- Keeps stray light off a miniature camera's lens and forms its aperture.
- Datum: the optical axis, at the rear face of the lens's holder; z forward, in mm.
- Lens: 1.5 in diameter, 1 focal length, with its vertex at z = 0.8. The aperture should lie as close to the vertex as it can without touching.
- Holder: a plate 1.9 square and 0.2 thick, which the part is fixed to.
- Behind the holder is a spacer 2.3 square; the part may stand on it but not reach past its edges.
- Aperture: about f/3.
- The head it rides on is steered by a very weak drive, so aim at 1 mg.
- No light through the walls or corners.
- 20 a year, so tooling must cost next to nothing.

Twenty a year rules out a mould, and 1 mg rules out thick walls. I cut a cross from 0.08 mm black polycarbonate film by laser and fold its four sides hot over a square form. The result weighs about 1 mg.

The box is 2.1 mm square outside and 1.94 mm inside, so it slides over the 1.9 mm holder with 0.02 mm a side for glue. It is 0.9 mm deep. With its rear edge on the spacer, the front's inner face is at z = 0.82, which is 0.02 mm clear of the lens's vertex.

The aperture is 0.35 mm, or f/2.9 at 1 mm focal length.

The folds have a 0.08 mm inner radius, so the front is only 1.78 mm wide between them. Sides of that width would leave the corners open. They flare to 1.92 mm just behind the fold, which nearly closes the corners, and a little black glue seals the rest.

CAD program (CadQuery, mm):

```python
"""Hood. Its origin is on the optical axis in the front's outer face, and z runs to the rear; the brief's z is hood_h minus this one."""

import cadquery as cq

skin_t = 0.08
glue_gap = 0.02
lens_t = 0.8
hood_w, aperture_d = 2.1, 0.35
hood_t = skin_t
hood_h = lens_t + glue_gap + hood_t  # the front's inner face clears the lens's vertex by glue_gap
hood_flare = 0.15


def fold(length, radius, thickness):
    """A quarter bend along X that starts in the XY plane at y = 0 and turns up."""
    return (
        cq.Workplane("XZ")
        .rect(length, thickness, centered=False)
        .revolve(90, (0, radius + thickness), (1, radius + thickness))
    )


hood_face = hood_w - 4 * hood_t


def hood_flap():
    """A side of the hood, from the end of its fold; it flares to close the corners, which black glue then seals."""
    half, length = hood_w / 2 - hood_t - glue_gap / 2, hood_h - 2 * hood_t
    return (
        cq.Workplane("XZ", origin=(0, hood_w / 2, 2 * hood_t))
        .polyline([(-hood_face / 2, 0), (hood_face / 2, 0), (half, hood_flare), (half, length), (-half, length), (-half, hood_flare)])
        .close()
        .extrude(hood_t)
    )


side = fold(hood_face, hood_t, hood_t).translate((-hood_face / 2, hood_face / 2, 0)).union(hood_flap())

hood = cq.Workplane("XY").rect(hood_face, hood_face).circle(aperture_d / 2).extrude(hood_t)
for i in range(4):
    hood = hood.union(side.rotate((0, 0, 0), (0, 0, 1), 90 * i))

result = hood
```
